The upper housing of a grinding machine covers its column, a 2.2 kW motor's air and an oil pump. This is its rear wall. Heights are from the wall's lower edge, x from its middle.

- Below it is the worktop. The roof's underside is at height 868, and the side walls' inner faces are at x ±323.
- A service door, 527 mm wide and 624 mm high, closes flush in it with 3 mm of gap all round. The door's centre is at x 0, height 435.
- Two upright bars, 6 mm thick, stand on edge against the inside at |x| 273 to 279. One carries the door's hinges, and both carry the lintel over it.
- The door's stop is an upright strip of bent 2 mm sheet on the lock's side. It is welded to this wall's inside at x -270 to -268, from height 134 to 736. The door shuts on its foam, and the lock's cam turns in behind it.
- Warm air must leave near the top through at least 8000 mm² of openings, none wider than 8 mm.
- Dry side, workshop dust. Yearly need: 180.

The upright bars take the loads of the door's hinges and lintel, so this wall only has to close the housing, frame the door and hold its stop. The lock's pull on the stop enters the sheet 3 mm from a bar, which backs it there. It is a flat, laser-cut sheet of DC01, 646 x 868 x 2 mm, welded to its neighbours and painted.

The opening is the door plus its gaps: 533 x 630 mm, with 2 mm corner radii. That leaves strips 56.5 mm wide at the sides. The upright bars start 6.5 mm outside the opening's edge, so they have sheet to be welded to.

Twenty slots of 80 x 6 mm lie above the door in four rows of five. Together they open about 9400 mm². The lowest row begins 33 mm above the opening, which keeps an unbroken strip over the door. Laser cutting makes slots and opening in the same pass.

The part in build123d (millimetres):

```python
"""Housing back."""

from build123d import *

def grid(us, vs):
    """Every pair of the two rows of coordinates."""
    return [(u, v) for u in us for v in vs]


def both(u):
    return (-u, u)


def about(centre, size):
    """The two ends of a size that lies about a centre."""
    return (centre - size / 2, centre + size / 2)


def row(count, pitch, centre=0):
    return [centre + (k - (count - 1) / 2) * pitch for k in range(count)]


SKIN = 2  # painted sheet
CAB_W = 650
CAB_TOP = 995
TOP_T = 25
TOP_Z = CAB_TOP + TOP_T
FRAME_W = CAB_W - 2 * SKIN
DOOR_W = 527
DOOR_H = 624
DOOR_GAP = 3
OPENING_W, OPENING_H = DOOR_W + 2 * DOOR_GAP, DOOR_H + 2 * DOOR_GAP
SERVICE_DOOR_Z = 1455
HOUSING_TOP = 1890
HOUSING_H = HOUSING_TOP - SKIN - TOP_Z
VENT_SLOT, VENT_SLOTS = (80, 6), grid(row(5, 100), row(4, 16, 1830))
CUT = Mode.SUBTRACT
WAY = {"X": Vector(1, 0, 0), "Y": Vector(0, 1, 0), "Z": Vector(0, 0, 1)}
ORIGIN = [(0, 0)]


def shift(places, u=0, v=0):
    return [(a + u, b + v) for a, b in places]


def across(axis, level):
    """The sketch plane across an axis."""
    return {"X": Plane.YZ.offset(level), "Y": Plane.XZ.offset(-level), "Z": Plane.XY.offset(level)}[axis]


def prism(sketch, axis, span, mode=Mode.ADD):
    """Extrudes a sketch between two levels of an axis."""
    extrude(across(axis, min(span)) * sketch, amount=max(span) - min(span), dir=WAY[axis], mode=mode)


def outline(corners, radius=0):
    with BuildSketch(mode=Mode.PRIVATE) as sketch:
        with BuildLine():
            Polyline(*corners, close=True)
        make_face()
        if radius:
            fillet(sketch.vertices(), radius)
    return sketch.sketch


def oblong(us, vs, radius=0):
    return outline([(us[0], vs[0]), (us[1], vs[0]), (us[1], vs[1]), (us[0], vs[1])], radius)


def slots(length, width, places=ORIGIN, turn=0):
    with BuildSketch(mode=Mode.PRIVATE) as sketch:
        with Locations(*places):
            SlotOverall(length, width, rotation=turn)
    return sketch.sketch


def block(xs, ys, zs, mode=Mode.ADD):
    with Locations((sum(xs) / 2, sum(ys) / 2, sum(zs) / 2)):
        Box(*(abs(b - a) for a, b in (xs, ys, zs)), mode=mode)


with BuildPart() as back:
    block(both(FRAME_W / 2), (0, SKIN), (0, HOUSING_H))
    prism(oblong(both(OPENING_W / 2), about(SERVICE_DOOR_Z - TOP_Z, OPENING_H), 2), "Y", (0, SKIN), CUT)
    prism(slots(*VENT_SLOT, shift(VENT_SLOTS, 0, -TOP_Z)), "Y", (0, SKIN), CUT)

result = back.part
```
